Please design the short link that joins an actuator's nut to a prosthetic finger.

Take the lower pin as datum. It is 2 mm across and fixed in the nut's fork, which is 2.1 mm wide with its floor 2.3 mm below the pin. The link turns on this pin. The upper pin, 8.5 mm away, is 2 × 12 mm and moves with the link. Its ends slide in slots in the finger's two walls, which stand 8.6 mm apart inside and 12 mm outside.

In normal use the link leans between 4° toward the palm and 15° away from it. When a knock folds the finger, the upper pin runs up its slots and the link leans up to 51° toward the palm. The 2 mm thick coupling link that bends the finger's middle joint runs up the middle of the same room.

The link only pulls: about 260 N at motor stall and 425 N at the limit load. The joints are greased and indoors. Each hand has four, so 2000 are needed a year.

Two parallel pins, 8.5 mm apart, and 425 N of pull settle this piece. I mill it from C360 brass, which machines easily and runs well on a hardened pin.

The lower end must enter a 2.1 mm fork, so it is 2 mm thick. Its eye has a radius of 2 mm, which clears the fork's floor by 0.3 mm at any lean. The hole is reamed to 2.08 mm to turn freely. The section beside it is the weakest: (4 − 2.08) × 2 = 3.84 mm², or 111 MPa at the limit load.

The upper end widens to a boss 3.8 mm across and 8 mm wide. It leaves 0.3 mm to each finger wall, keeps the link central, and supports the pin close to the slots, so the pin hardly bends. Its hole is reamed to 1.98 mm, and the pin is pressed in with 2 mm standing out at each end.

One fit fails as drawn. The slots are equally long in all four fingers, and at their far end the boss runs into the coupling link, by about 0.5 mm in the index and ring fingers and 1.7 mm in the little finger; the middle finger is clear. A slimmer boss can't cure it, as in the little finger the pin itself would touch. So before these are made, the fingers' designer must end the slots 1 mm sooner than the middle finger's in the index and ring fingers and 2.5 mm sooner in the little finger, which leaves the boss about 0.2 mm clear. Those fingers then fold less far under a knock: from straight, about 49° and 38° at the knuckle, against the middle finger's 57°.

CAD program (CadQuery, mm):

```python
"""Clevis link. Joins the spindle nut to the finger's drive pin."""

import math
import cadquery as cq

LINK_T = 2
PIN_D = 2
PRESS = 0.02
CLEVIS_L, CLEVIS_W, CLEVIS_R = 8.5, 8, 1.9

foot_r = CLEVIS_R + 0.1
pin_hole = PIN_D - PRESS

# the sides run tangent to both ends
lean = math.asin((foot_r - CLEVIS_R) / CLEVIS_L)
c, s = math.cos(lean), math.sin(lean)

link = (
    cq.Workplane("XZ")
    .moveTo(foot_r * c, foot_r * s)
    .lineTo(CLEVIS_R * c, CLEVIS_L + CLEVIS_R * s)
    .threePointArc((0, CLEVIS_L + CLEVIS_R), (-CLEVIS_R * c, CLEVIS_L + CLEVIS_R * s))
    .lineTo(-foot_r * c, foot_r * s)
    .threePointArc((0, -foot_r), (foot_r * c, foot_r * s))
    .close()
    .extrude(LINK_T / 2, both=True)
)
boss = (
    cq.Workplane("XZ")
    .center(0, CLEVIS_L)
    .circle(CLEVIS_R)
    .extrude(CLEVIS_W / 2, both=True)
)

result = (
    link.union(boss)
    .copyWorkplane(cq.Workplane("XZ", origin=(0, -LINK_T / 2, 0)))
    .pushPoints([(0, 0)])
    .hole(PIN_D + 0.08)
    .copyWorkplane(cq.Workplane("XZ", origin=(0, -CLEVIS_W / 2, 0)))
    .pushPoints([(0, CLEVIS_L)])
    .cskHole(pin_hole, pin_hole + 0.3, 90)
)
```
